Motor and driven shaft of a spindle sander stand end to end and are joined through a rubber spider, with the same hub on each, so 1,500 machines a year take 3,000. Both shafts are 15.875 mm in diameter with a 3/16 inch square key whose top is 9.96 mm from the axis and which is at least 15.9 mm long; the driven shaft offers 20 mm up to a shoulder, and the hubs' faces are 16 mm apart. The spider is 12 mm thick and 39 mm across, centred in that gap, with six pockets 36 degrees wide outside a 24 mm core; the coupling turns at 1,720 rpm inside a tube of 52 mm bore, passes 4.2 N m and 10 N m at starting, and may be wetted by gear oil.

Three jaws on each hub fill every second pocket of the spider, so one part serves both shafts. They are 36 degrees wide and 14 mm high: they pass the whole 12 mm of rubber and stop 2 mm short of the other hub. At starting each jaw presses with 10 / 0.016 / 3 = 208 N on 7.5 × 12 mm of rubber, about 2.3 MPa.

The body is 40 mm across, which leaves 6 mm to the tube, and 20 mm long to fill the seat on the driven shaft. It is turned from 11SMnPb30, which cuts freely and is strong enough: the key bears 10 / 0.00794 = 1,260 N on 2 × 9.5 mm, or 66 MPa, since the set screw's hole takes 6.4 mm of its 15.9 mm out of the keyway's sides.

The bore is reamed to 15.9 mm for a sliding fit. Two 5/16-18 set screws at mid length, one on the key and one on the shaft, hold the hub endwise. At 9.5 mm long they stay below its surface, so nothing sticks out as it spins.

The part in CadQuery (millimetres):

```python
"""Coupling hub."""

from math import cos, radians, sin
import cadquery as cq

INCH = 25.4
HUB_KEY = 3 / 16 * INCH
HUB_KEYWAY = 10.1
HUB_D = 40
HUB_BORE = 15.9
HUB_L = 20
JAW_H = 14
JAW_ANGLE = 36
JAW_BORE = 24
HUB_SCREW_D = 7.94


def polar(radius, angle):
    return radius * cos(radians(angle)), radius * sin(radians(angle))


def jaw(height, angle):
    """Sector jaw of the coupling, outside its middle."""
    start, end = angle - JAW_ANGLE / 2, angle + JAW_ANGLE / 2
    return (
        cq.Workplane("XY")
        .moveTo(*polar(JAW_BORE / 2, start))
        .lineTo(*polar(HUB_D / 2, start))
        .threePointArc(polar(HUB_D / 2, angle), polar(HUB_D / 2, end))
        .lineTo(*polar(JAW_BORE / 2, end))
        .threePointArc(polar(JAW_BORE / 2, angle), polar(JAW_BORE / 2, start))
        .close()
        .extrude(height)
    )


hub = (
    cq.Workplane("XZ")
    .polyline([
        (HUB_BORE / 2, 0),
        (HUB_D / 2, 0),
        (HUB_D / 2, 1 - HUB_L),
        (HUB_D / 2 - 1, -HUB_L),
        (HUB_BORE / 2 + 0.5, -HUB_L),
        (HUB_BORE / 2, 0.5 - HUB_L),
    ])
    .close()
    .revolve(360, (0, 0, 0), (0, 1, 0))
)

for angle in (30, 150, 270):
    hub = hub.union(jaw(JAW_H, angle))

keyway = cq.Workplane("XY", origin=(0, 0, -HUB_L)).box(
    HUB_KEYWAY, HUB_KEY, HUB_L, centered=(False, True, False)
)
hub = hub.cut(keyway)

for plane in ("YZ", "ZX"):  # one set screw on the key, one on the shaft
    screw = cq.Workplane(plane, origin=(0, 0, -HUB_L / 2)).circle(HUB_SCREW_D / 2).extrude(HUB_D / 2)
    hub = hub.cut(screw)

result = hub
```
